A reception robot backs onto its dock, where a sprung finger presses on a metal contact and charges it with 5 A at 25.5 V. This is that contact. Take the middle of its seat on the robot's upright plastic plate as datum. The plate is 2.5 mm thick there, with two 3.4 mm holes 15 mm to either side, reached from behind. A black frame 3 mm thick surrounds the seat, with an opening 94.4 wide and 18.4 high. The robot may arrive 30 mm off centre and slightly askew, several times a day, indoors. The finger must always meet metal, never the frame. Two go into each robot, 600 a year.

Parking error sets the width. At 94 mm the bar reaches 47 mm to each side, 17 more than the 30 asked, and it fits its frame with 0.2 mm all round.

The front is a shallow arc, 4.5 mm thick at the ends and 9 in the middle. Even the ends stand 1.5 mm proud of the frame, and a robot that arrives askew still offers a rounded face to the finger.

Two blind M3 threads in the flat back, 30 mm apart and 6 mm deep, take screws from behind, so the contact face stays whole. The core holes with their drill points end 7.75 mm deep. The bar is 8.55 thick there, which leaves 0.8 mm of brass; deeper holes would soon break through.

C360 brass mills and taps cleanly and conducts well. The arc is milled along the bar, and nickel plating keeps the face from tarnishing.

The model, in build123d:

```python
"""Charging contact. It lies on y = 0; z is its height on the robot."""

import math
from build123d import *

def tan(angle):
    return math.tan(math.radians(angle))


CONTACT_W = 94
CONTACT_H = 18
CONTACT_RISE = 9
CONTACT_STUDS = 30
SIDES = (1, -1)  # the robot's left and right
PITCH = {3: 0.5, 4: 0.7, 5: 0.8, 6: 1}
CONTACT_TAP = 6


def prism(face, plane, start, end):
    """A sketch on a plane, extruded from start to end."""
    with BuildPart() as part:
        with BuildSketch(plane.offset(start)):
            add(face)
        extrude(amount=end - start, dir=plane.z_dir)
    return part.part


def tap(d, depth):
    """A blind tapped hole below z = 0, with its core hole and the drill's point."""
    core, drilled = (d - PITCH[d]) / 2, depth + 2 * PITCH[d]
    return turned([(0, 0), (d / 2, 0), (d / 2, -depth), (core, -depth), (core, -drilled), (0, -drilled - core / tan(59))])


def turned(profile):
    """A polygon of (radius, z), revolved about z."""
    with BuildPart() as part:
        with BuildSketch(Plane.XZ):
            Polygon(*profile, align=None)
        revolve(axis=Axis.Z)
    return part.part


def contact_outline():
    with BuildSketch() as sketch:
        with BuildLine():
            Polyline((CONTACT_W / 2, CONTACT_RISE / 2), (CONTACT_W / 2, 0), (-CONTACT_W / 2, 0), (-CONTACT_W / 2, CONTACT_RISE / 2))
            ThreePointArc((-CONTACT_W / 2, CONTACT_RISE / 2), (0, CONTACT_RISE), (CONTACT_W / 2, CONTACT_RISE / 2))
        make_face()
    return sketch.face()


with BuildPart() as contact:
    add(prism(contact_outline(), Plane.XY, -CONTACT_H / 2, CONTACT_H / 2))
    with Locations(*[Location((side * CONTACT_STUDS / 2, 0, 0), (90, 0, 0)) for side in SIDES]):
        add(tap(3, CONTACT_TAP), mode=Mode.SUBTRACT)

result = contact.part
```
